This member stiffens the top of a low work table between its two cross beams.
- The beams' facing sides are 2,574 mm apart, upright and parallel. They are 150 mm deep, and the part must not hang below them.
- The top, a 12 mm steel plate, lies level with the beams' upper faces and rests on this part along its length. Three such parts share the plate, about 538 mm of width each.
- Load: 5,000 N of work spread along one of them, besides the plate's weight of 1,400 N. The work may sink by 4 mm at most then. Work near the table's edge can bring 8,750 N on one, which it must bear.
- Dry hall with metal dust.
- 180 a year.

With the plate welded on as its upper flange, this is a straight beam, so a stock section sawn to length is enough. S235 box section welds to plate and beams alike, and its closed shape gives dust no ledge.

I choose 60 × 60 × 4 mm. Together with 538 mm of plate it has a second moment of about 1.5×10⁶ mm⁴. Under 5,000 N spread over 2,574 mm it sinks 3.5 mm. With the dead weight the lower face sees about 87 MPa, and about 140 MPa under 8,750 N, against a yield of 235 MPa. Alone, without the plate, the section would sink about 12 mm, so the weld along the top matters.

The ends are cut square at 2,574 mm, to meet the beams' sides. At 60 mm deep it stays 90 mm above their lower faces.

The part in OpenSCAD (millimetres):

```openscad
// Table rail.

$fn = 96;

eps = 0.01;

TABLE = [2780, 1620];
SKIRT = 3;
TABLE_RAIL = [60, 60, 4];
TABLE_BEAM = [100, 150, 5];
TABLE_BEAM_AT = TABLE[0] / 2 - SKIRT - 50;


module rectangle_rounded(width, height, radius) {
    offset(r = radius)
        square([width - 2 * radius, height - 2 * radius], center = true);
}


// Rectangular hollow section to EN 10219, along z from 0.
module box_section(size, length) {
    width = size[0];
    height = size[1];
    wall = size[2];
    linear_extrude(length)
        difference() {
            rectangle_rounded(width, height, 2 * wall);
            rectangle_rounded(width - 2 * wall, height - 2 * wall, wall);
        }
}


box_section(TABLE_RAIL, 2 * TABLE_BEAM_AT - TABLE_BEAM[0]);
```
